Under a push button of a hand-held game controller, one part must return the button and close a circuit on the board below. Positions are from the contact's centre on the board's face, in mm.
- The board is 1.6 thick. Two 1.6 holes at (7, 3.5) and (-7, -3.5) are free for this part.
- An identical part may sit on the opposite face, turned over about the x axis, with its own two holes.
- Two interleaved copper combs at the centre are to be bridged over a circle of about 3.5.
- The button's foot rests 4.9 above the board and must be held up there without rattle. Contact after 0.8 of travel, with a clear snap at 1 to 2 N.
- The button's legs land at (2.5, 6.5) and (-2.5, -6.5), each 4.4 x 1.6; keep these areas free.
- Needed: 900,000 a year.

Spring, snap and contact can be one piece of silicone, 50 Shore A, compression moulded over a carbon pill that is laid in the tool first. A thin conical skirt, 0.4 to 0.5 thick, folds at an estimated 1.4 N and gives the snap.

The dome is 5.3 high, so a foot at 4.9 presses it by 0.4 and can't rattle. The pill hangs 1.2 above the board, which leaves 0.8 to contact. A groove 0.4 deep under the sheet lets the air out.

The sheet is 1 mm thick and 11 across, inside the legs' landing areas. Two slanted ears carry the pegs. Because they slant, the pegs of a part on the other face come out beside this one, about 1.2 clear of its round edge. Each peg has a thin tail to pull it through its hole until a 2.2 bulb catches behind the board.

The part in CadQuery (millimetres):

```python
"""Key mat. Round, with two slanted ears, so that the pegs of the mat on the board's other face come out beside it."""

import math

import cadquery as cq

BOARD = 1.6  # ordered to 0.1 either way
MAT, DOME_HIGH, DOME_BORE, DOME_TOP, SKIRT, PILL_D, PILL_HIGH, PILL_GAP = 1, 5.3, 8, 5.5, 0.4, 3.5, 0.5, 1.2
MAT_WIDE = 11
MAT_EAR = 4
PEG_HOLE, PEG_BULB, PEG_TAIL = 1.6, 2.2, (1.1, 4)  # a peg is drawn through the board by its tail
SKIRT_TOP = MAT + PILL_GAP + 0.1
KEY_PEGS = [(7, 3.5), (-7, -3.5)]


def key_mat(sheet, domes, pegs):
    """A silicone sheet on z = 0 with folding domes, a vent groove from each, and pegs whose bulbs catch behind the board."""
    r, top, pill, (tail, long) = DOME_BORE / 2, DOME_TOP / 2, PILL_GAP + PILL_HIGH, PEG_TAIL
    dome = (
        cq.Workplane("XZ")
        .polyline([(0, pill), (PILL_D / 2, pill), (PILL_D / 2, SKIRT_TOP), (top - 0.3, SKIRT_TOP), (r, MAT - 0.2), (r, 0), (r + SKIRT, 0), (r + SKIRT, MAT),
                   (top, SKIRT_TOP + SKIRT), (top, DOME_HIGH), (0, DOME_HIGH)])
        .close()
        .revolve(360, (0, 0, 0), (0, 1, 0))
    )
    peg = (
        cq.Workplane("XZ")
        .polyline([(0, 0), (0, -BOARD - long), (tail / 2, -BOARD - long), (tail / 2, -BOARD - 1.5), (PEG_BULB / 2, -BOARD - 0.3), (PEG_BULB / 2, -BOARD),
                   (PEG_HOLE / 2, -BOARD), (PEG_HOLE / 2, 0)])
        .close()
        .revolve(360, (0, 0, 0), (0, 1, 0))
    )
    mat = cq.Workplane("XY").placeSketch(sheet).extrude(MAT)
    mat = mat.cut(cq.Workplane("XY").pushPoints(domes).circle(r + SKIRT / 2).extrude(1.5 * MAT, both=True))
    for x, y in domes:
        mat = mat.union(dome.translate((x, y, 0)))
    for x, y in domes:
        groove = cq.Workplane("XY").box(2 * DOME_BORE, 1, 0.8)
        if abs(y) > abs(x):
            groove = groove.rotate((0, 0, 0), (0, 0, 1), 90)
        mat = mat.cut(groove.translate((x, y, 0)))
    for x, y in pegs:
        mat = mat.union(peg.translate((x, y, 0)))
    if len(domes) == 4:
        mat = mat.cut(cq.Workplane("XY").circle(2.2).extrude(2 * DOME_HIGH, both=True))  # only a mat with four domes has this middle hole; this one has a single dome
    return mat


ear_x, ear_y = KEY_PEGS[0]
sheet = (
    cq.Sketch()
    .circle(MAT_WIDE / 2)
    .slot(2 * math.hypot(ear_x, ear_y), MAT_EAR, angle=math.degrees(math.atan2(ear_y, ear_x)))
    .clean()
)

result = key_mat(sheet, [(0, 0)], KEY_PEGS)
```
